In a robot's base, a loop of cables in a 26 mm sheath rolls round the column as the waist turns. This part is the floor it lies on. All sizes are from the waist axis and the underside of the foot.

- The loop runs at 164 mm radius and weighs under 3 kg.
- Four cast pillars, 20 mm across, end at 78 mm height at 137 mm radius, at 52°, 135°, 225° and 308°. Each has an M6 thread.
- The drum outside has an inner radius of 182 mm.
- A guide wall, 145.5 to 147 mm in radius, stands on this part and is carried by it.
- A stop lever passes through this level near 0° and sweeps out to 141 mm radius.
- Dry and dusty; 300 a year.

A flat ring does the whole job, so it is laser-cut from 1.5 mm DC01 and painted, with no bends. The load is only the cables and the guide wall.

The outer edge is at 178 mm radius: just past the sheath, which reaches 177, and 4 mm clear of the drum. The inner edge is at 144.5 mm. That leaves a 1 mm ledge inside the guide wall for its weld and stays 3.5 mm outside the lever's sweep.

The pillars' threads lie further in than that edge. Four tabs, 18 mm wide, reach in over them to 128 mm radius, each with a 6.6 mm hole and 5.7 mm of metal beside and beyond it. An M6 button head then ends about 3 mm from the guide wall. Widening the whole ring to cover the pillars would put it in the lever's way.

CAD program (FreeCAD, mm):

```python
"""Cable tray."""

import math
import FreeCAD as App
import Part
from FreeCAD import Vector


def sin(a):
    return math.sin(math.radians(a))


def cos(a):
    return math.cos(math.radians(a))


CLEAR = {3: 3.4, 4: 4.5, 5: 5.5, 6: 6.6, 8: 9, 10: 11}
PILLAR_R = 137
PILLAR_ANGLES = (52, 135, 225, 308)
TRAY_UP = 78
TRAY_T = 1.5
TRAY_IN = 289
TRAY_OUT = 356
TRAY_TAB = 18


def tray_window():
    """The inside of the ring, with a tab over each pillar."""
    r, tip, half = TRAY_IN / 2, PILLAR_R - TRAY_TAB / 2, TRAY_TAB / 2
    root = math.sqrt(r * r - half * half)
    corner = 4
    bulge = corner * (1 - cos(45))
    edges = []
    for a, b in zip(PILLAR_ANGLES, PILLAR_ANGLES[1:] + PILLAR_ANGLES[:1]):
        def point(x, y, angle=a):
            return Vector(x * cos(angle) - y * sin(angle), x * sin(angle) + y * cos(angle), TRAY_UP)

        middle = (b - a) % 360 / 2
        edges += [
            Part.LineSegment(point(root, -half), point(tip + corner, -half)),
            Part.Arc(point(tip + corner, -half), point(tip + bulge, -half + bulge), point(tip, -half + corner)),
            Part.LineSegment(point(tip, -half + corner), point(tip, half - corner)),
            Part.Arc(point(tip, half - corner), point(tip + bulge, half - bulge), point(tip + corner, half)),
            Part.LineSegment(point(tip + corner, half), point(root, half)),
            Part.Arc(point(root, half), point(r, 0, a + middle), point(root, -half, b)),
        ]
    return Part.Wire([edge.toShape() for edge in edges])


part = Part.makeCylinder(TRAY_OUT / 2, TRAY_T, Vector(0, 0, TRAY_UP))
part = part.cut(Part.Face(tray_window()).extrude(Vector(0, 0, TRAY_T)))
for a in PILLAR_ANGLES:
    place = Vector(PILLAR_R * cos(a), PILLAR_R * sin(a), TRAY_UP - 1)
    part = part.cut(Part.makeCylinder(CLEAR[6] / 2, TRAY_T + 2, place))

result = part
Part.show(result)
```
